Design the push-on terminal for a potted regulator board. Heights are from the board's top face, in mm.

- Mates with one 6.3 x 0.8 receptacle (IEC 61210) or two 2.8 x 0.8 ones side by side.
- Stands in a moulded strip, top at 7. Its slot is 8 long at the top, 7.9 at height 5 and 1.4 wide, with ledges at 2.5 that leave 6.2 open between them.
- Ribs 0.8 wide at ±2.6 along the slot narrow it to 0.72.
- Below, the board is 1.6 thick with two 1.7 holes, 3 apart; nothing may pass 3 below its top face.
- Must stay put in the strip until soldered.
- Carries 4 A continuously, 6 A for 10 s. Receptacles pull off with up to 80 N.
- Damp air to 70 °C; 600,000 a year.

At 600,000 a year this is progressive-die work: 0.8 mm brass strip, tinned for soldering and contact.

The tab is 6.3 mm wide and 8 mm long, with the standard 1.8 mm detent hole. A 0.8 mm split, one thickness wide so that its punch lasts, leaves two tines of 2.75 mm for the small receptacles. Each tine has its own 1.1 mm hole. The tip is coined from 0.8 to 0.4 mm to lead receptacles on.

Below the tab a 7.7 mm root sits on the slot's ledges, which take the push of a receptacle. The ribs grip its faces with 0.08 mm of interference, and a barb on each edge bites nearly 0.2 mm into the slot's end.

Two pins 1.2 mm wide pass between the ribs into the board. Together they are 1.92 mm²: 42 MPa at 80 N, and 2.1 A/mm² at 4 A.

CAD program (FreeCAD, mm):

```python
"""Blade."""

import math

import FreeCAD as App
import Part
from FreeCAD import Vector

LEAD_L = 3  # the pins' reach below the board's top face, which is z = 0
SLOT_L = 8
SEAT_Z = 2.5
BLADE_W, BLADE_T, BLADE_L = 6.3, 0.8, 8  # IEC 61210 tab 6.3 x 0.8, split into two of 2.8 x 0.8
DETENT_D, DETENT_DOWN, BEVEL_L, TIP_T = 1.8, 4.5, 1.1, 0.4  # its detent hole and its 10 degree bevels
SPLIT_W, EYE_D, EYE_DOWN, LEAD_IN = 0.8, 1.1, 2.2, 0.7
ROOT_W, ROOT_H = 7.7, 7.5
BARB_BITE, BARB_Z, BARB_L = 0.15, 5, 1.5  # a barb on each edge cuts into the slot's end
PIN_W = 1.2
PIN_PITCH = 3
PIN_TOP = 1.2
BLADE_TOP = ROOT_H + BLADE_L
EYES, DETENT = [(side * (BLADE_W + SPLIT_W) / 4, BLADE_TOP - EYE_DOWN) for side in (-1, 1)], (0, BLADE_TOP - DETENT_DOWN)


def blade_outline():
    """Corners as (x, z, radius), without the split."""
    inner, outer = (PIN_PITCH - PIN_W) / 2, (PIN_PITCH + PIN_W) / 2
    half = [(inner, PIN_TOP, 0.4), (inner, -LEAD_L, 0.4), (outer, -LEAD_L, 0.4), (outer, SEAT_Z, 0.4), (ROOT_W / 2, SEAT_Z, 0.2),
            (ROOT_W / 2, BARB_Z - BARB_L, 0), (SLOT_L / 2 + BARB_BITE, BARB_Z, 0), (ROOT_W / 2, BARB_Z, 0),
            (ROOT_W / 2, ROOT_H, 0.2), (BLADE_W / 2, ROOT_H, 0.4), (BLADE_W / 2, BLADE_TOP - LEAD_IN, 0.4),
            (BLADE_W / 2 - LEAD_IN, BLADE_TOP, 0.4), (SPLIT_W / 2 + LEAD_IN, BLADE_TOP, 0.4)]
    return [*half, (0, BLADE_TOP - SPLIT_W / 2 - LEAD_IN, 0.4), *[(-x, z, r) for x, z, r in reversed(half)]]


def blade_section(past=3):
    """The blade as seen along x, and so far past both ends."""
    half = [(BLADE_T / 2, -LEAD_L - past), (BLADE_T / 2, BLADE_TOP - BEVEL_L), (TIP_T / 2, BLADE_TOP), (TIP_T / 2, BLADE_TOP + past)]
    return half + [(-y, z) for y, z in reversed(half)]


def rounded_wire(corners):
    """Closed wire in the XZ plane through corners (x, z, radius)."""
    points = [Vector(x, 0, z) for x, z, _ in corners]
    rounds = []
    for i, (_, _, r) in enumerate(corners):
        corner = points[i]
        back = (points[i - 1] - corner).normalize()
        ahead = (points[(i + 1) % len(points)] - corner).normalize()
        half_angle = back.getAngle(ahead) / 2
        reach = r / math.tan(half_angle)
        middle = corner + (back + ahead).normalize() * (r / math.sin(half_angle) - r)
        rounds.append((corner + back * reach, middle, corner + ahead * reach))
    edges = []
    for i, (start, middle, end) in enumerate(rounds):
        edges.append(Part.LineSegment(rounds[i - 1][2], start).toShape())
        if corners[i][2]:
            edges.append(Part.Arc(start, middle, end).toShape())
    return Part.Wire(edges)


def split_wire(past=3):
    """The split with its round end and the detent hole, open past the tip."""
    w, r, z = SPLIT_W / 2, DETENT_D / 2, DETENT[1]
    h = math.sqrt(r ** 2 - w ** 2)  # where the detent hole meets the split
    top, bottom = BLADE_TOP + past, BLADE_TOP - BLADE_L
    return Part.Wire([
        Part.LineSegment(Vector(w, 0, top), Vector(w, 0, z + h)).toShape(),
        Part.Arc(Vector(w, 0, z + h), Vector(r, 0, z), Vector(w, 0, z - h)).toShape(),
        Part.LineSegment(Vector(w, 0, z - h), Vector(w, 0, bottom + w)).toShape(),
        Part.Arc(Vector(w, 0, bottom + w), Vector(0, 0, bottom), Vector(-w, 0, bottom + w)).toShape(),
        Part.LineSegment(Vector(-w, 0, bottom + w), Vector(-w, 0, z - h)).toShape(),
        Part.Arc(Vector(-w, 0, z - h), Vector(-r, 0, z), Vector(-w, 0, z + h)).toShape(),
        Part.LineSegment(Vector(-w, 0, z + h), Vector(-w, 0, top)).toShape(),
        Part.LineSegment(Vector(-w, 0, top), Vector(w, 0, top)).toShape(),
    ])


def make_blade():
    start, through = Vector(0, -BLADE_T, 0), Vector(0, 2 * BLADE_T, 0)
    flat = Part.Face(rounded_wire(blade_outline())).translated(start).extrude(through)

    points = [Vector(-SLOT_L, y, z) for y, z in blade_section()]
    section = Part.Face(Part.makePolygon(points + points[:1])).extrude(Vector(2 * SLOT_L, 0, 0))
    blade = flat.common(section)

    blade = blade.cut(Part.Face(split_wire()).translated(start).extrude(through))
    for x, z in EYES:
        blade = blade.cut(Part.makeCylinder(EYE_D / 2, 2 * BLADE_T, Vector(x, -BLADE_T, z), Vector(0, 1, 0)))
    return blade.removeSplitter()


result = make_blade()
Part.show(result)
```
